The moving stage of a robot's lift mast has two steel channel posts, and this piece ties them across their rear flanges, which reach from 130 to 180 mm each side of the middle; at 1755 to 1785 mm above the posts' feet a cross bar joins them too. With the stage down, a gear case 110 mm wide stands through the piece's plane up to 73 mm above the feet, and a cable sheave, 176 mm in diameter and 38 wide, pokes through it at 82 mm left and 1664 up, its axis 45 mm in front. A cable trough needs M5 screws 117 mm left, at 80 to 1680 mm up in steps of 400, an aerial cable's grommet needs a 12 mm hole 75 mm right at 1680, an off-centre panel pushes one post outward with about 11 kN, and 40 are needed a year.

A tie between posts needs width more than thickness, so I use 2 mm S355 sheet, laser cut and welded on. It is 320 mm wide, which laps each flange by 30 mm, and it laps the cross bar by 15 mm.

Rows of 12 mm holes, 45 mm apart in height, perforate it; one of them takes the aerial's grommet. If 200 mm of height carries the 11 kN, the metal between holes is 200 × 2 × 33/45 = 293 mm², at 38 MPa.

At the foot an arch, 170 mm wide and 90 mm above the posts' feet, passes over the gear case. Its corners have a 60 mm radius, because the pull between the posts has to flow round them; they still clear the case by 7.6 mm. The stress there remains to be tested.

A window of 48 × 166 mm lets the sheave through. Long cut edges are broken 0.3 mm for the fitter's hands.

The part in build123d (millimetres):

```python
"""Stage web. x runs right from the middle and y up, with the posts' feet at y = 620; z = 0 lies on the flanges."""

import math
from collections import defaultdict
from build123d import *

Z = Vector(0, 0, 1)
SIDES = (-1, 1)
CUT = Mode.SUBTRACT
CLEAR = {3: 3.4, 4: 4.5, 5: 5.5, 6: 6.6, 8: 9, 10: 11, 12: 13.5, 14: 15.5, 16: 17.5}
EDGE_BREAK, FINGER_D = 0.3, 12  # cut edges of plate and sheet that a hand meets are broken, also in holes that a finger enters
STAGE_Z = (620, 2375)
HEAD_BAR_T = 30
WEB_HALF, WEB_SHEET, WEB_HOLE_D, WEB_HOLE_PITCH, WEB_HOLE_ROWS, WEB_HOLES_Y, WEB_HOLE_TOP = 160, 2, 12, 45, 35, (-20, 20, 75), 2300
WEB_ARCH = (85, 90, 60)  # half width, height and corner radius of the arch over the lift cylinder's gear case
ROLLER_X = (-750, -660)
ROLLER_TREAD = 64
CHAIN_H = 12
CHAIN_R, KEEPER_GAP = (ROLLER_TREAD + CHAIN_H) / 2, 3  # KEEPER_GAP: from the sheave's top up to the cross bar
CHAIN_X = (ROLLER_X[0] - CHAIN_R, ROLLER_X[1] + CHAIN_R)
TROUGH_SCREWS_Y = -117
TROUGH_SCREWS_Z = (700, 1100, 1500, 1900, 2300)
FEED_Y = -82
FEED_D = 8
SHEAVE_R = (CHAIN_X[1] - CHAIN_X[0]) / 2
SHEAVE_W = 38
SHEAVE_D = 2 * SHEAVE_R + FEED_D + 2
SHEAVE_Z = STAGE_Z[1] - KEEPER_GAP - SHEAVE_D / 2


def level(spots, z):
    return [(x, y, z) for x, y in spots]


def outline(*corners, mode=Mode.ADD):
    """A closed outline in the open sketch; a third number rounds that corner."""
    points, edges, ends = [Vector(c[0], c[1]) for c in corners], [], []
    for k, corner in enumerate(corners):
        here, radius = points[k], corner[2] if len(corner) > 2 else 0
        back, on = (points[k - 1] - here).normalized(), (points[(k + 1) % len(points)] - here).normalized()
        half = math.radians(back.get_angle(on)) / 2
        reach = radius / math.tan(half)
        ends.append((here + back * reach, here + on * reach))
        if radius:
            edges.append(Edge.make_three_point_arc(ends[-1][0], here + (back + on).normalized() * (radius / math.sin(half) - radius), ends[-1][1]))
    edges += [Edge.make_line(a[1], b[0]) for a, b in zip(ends, ends[1:] + ends[:1]) if (a[1] - b[0]).length > 1e-6]
    add(Face(Wire.combine(edges)[0]), mode=mode)


def both_sides(*corners):
    """The corners of an outline that is symmetric about the y axis, from those of its right half."""
    return [*corners, *[(-c[0], *c[1:]) for c in reversed(corners)]]


def window(xs, ys, radius):
    outline(*[(x, y, radius) for x, y in ((xs[0], ys[0]), (xs[1], ys[0]), (xs[1], ys[1]), (xs[0], ys[1]))], mode=CUT)


def rods(d, spots, way, length, mode=Mode.ADD):
    with Locations(*[Plane(spot, z_dir=way) for spot in spots]):
        Cylinder(d / 2, length, align=(Align.CENTER, Align.CENTER, Align.MIN), mode=mode)


def holes(d, spots, way, depth):
    rods(d, spots, way, depth, CUT)


def through(d, spots, t):
    holes(d, level(spots, 0), Z, t)


def break_edges(sheet, t, size):
    """Chamfers outline and openings along both skins of the open part, a sheet of thickness t; a size of 0 leaves it as the laser cuts it."""
    normals = defaultdict(list)
    for face in sheet.faces():
        for edge in face.edges():
            normals[edge].append(face.normal_at(edge @ 0.5))
    if size:
        sharp = [edge for edge, ways in normals.items() if ways[0].dot(ways[-1]) < 0.9 and edge.length > 1.01 * t]
        chamfer([edge for edge in sharp if not edge.is_closed or round(2 * edge.radius) >= FINGER_D], size)


edge = EDGE_BREAK

(low, top), (half, height, corner) = STAGE_Z, WEB_ARCH
with BuildPart() as p:
    with BuildSketch():
        outline(*both_sides((half, low + height, corner), (half, low + 5, 5), (WEB_HALF, low + 5, 5), (WEB_HALF, top + HEAD_BAR_T / 2, 5)))
        with Locations(*[(y, WEB_HOLE_TOP - k * WEB_HOLE_PITCH) for y in WEB_HOLES_Y for k in range(WEB_HOLE_ROWS)]):
            Circle(WEB_HOLE_D / 2, mode=CUT)
        window([FEED_Y + s * (SHEAVE_W / 2 + 5) for s in SIDES], [SHEAVE_Z + s * SHEAVE_R for s in SIDES], 5)
    extrude(amount=WEB_SHEET)
    through(CLEAR[5], [(TROUGH_SCREWS_Y, z) for z in TROUGH_SCREWS_Z], WEB_SHEET)
    break_edges(p, WEB_SHEET, edge)

result = p.part
```
